On a welding fixture, a pin far out to the side shows where the end of a tube frame belongs. This part carries the pin. It only locates; the frame's weight rests elsewhere.

- It is held against the underside of a fixture rail, 90 mm wide, by three M8 screws from above, 25 mm apart across the rail, the middle one on the rail's centre line.
- Two 6 mm dowels, 38 mm to each side of that centre line, enter the rail and must stay fixed in this part.
- The locating pin, 8 mm in diameter, stands 635 mm out from the centre line and is also fixed.
- A 10 N push at the pin may move it by 1 mm at most.
- The fixture is turned over with the work, so weight matters. Spatter and handling.
- 80 a year.

Stiffness sets the section. The pin overhangs the rail's edge by 590 mm. A 20 mm square aluminium bar gives 10 x 590³ / (3 x 69,000 x 13,333) = 0.74 mm under 10 N, inside the limit, and weighs under 0.8 kg. Level, it sags about 0.2 mm by itself, which the setter has to allow for.

The bar is sawn to 705 mm, which leaves 15 mm beyond the pin, and its ends are filed. All holes go right through and are drilled in a jig, because the pin's distance from the dowels is what the part is for. The dowel and pin holes are reamed 0.02 mm under size for a press fit. The three M8 holes are tapped right through.

The model, in CadQuery:

```python
"""Long arm. x runs out from its inner end to the pin, and the rail's centre line is at x = 55. It lies on z = 0, and its top meets the rail."""

import cadquery as cq

DOWEL_FIT = 0.02  # undersize of the reamer where a dowel is pressed in
EDGE_BREAK = 0.3  # on the cut edges that a hand meets
ARM_DOWELS = 76
ARM_SIDE = 20
ARM_PITCH = 25
LONG_ARM = 705
ARM_FROM = 55
PEG_D = 8
PEG_IN = 15

TIGHT_6 = 6 - DOWEL_FIT

rail = [(ARM_FROM + k * ARM_PITCH, 0) for k in (-1, 0, 1)]
dowels = [(ARM_FROM + side * ARM_DOWELS / 2, 0) for side in (-1, 1)]
peg = [(LONG_ARM - PEG_IN, 0)]

result = (
    cq.Workplane("XY")
    .box(LONG_ARM, ARM_SIDE, ARM_SIDE, centered=(False, True, False))
    .faces("|X").edges().chamfer(EDGE_BREAK)
    .faces(">Z").workplane(origin=(0, 0, 0))
    .pushPoints(rail).hole(8)
    .pushPoints(dowels).hole(TIGHT_6)
    .pushPoints(peg).hole(PEG_D - DOWEL_FIT)
)
```
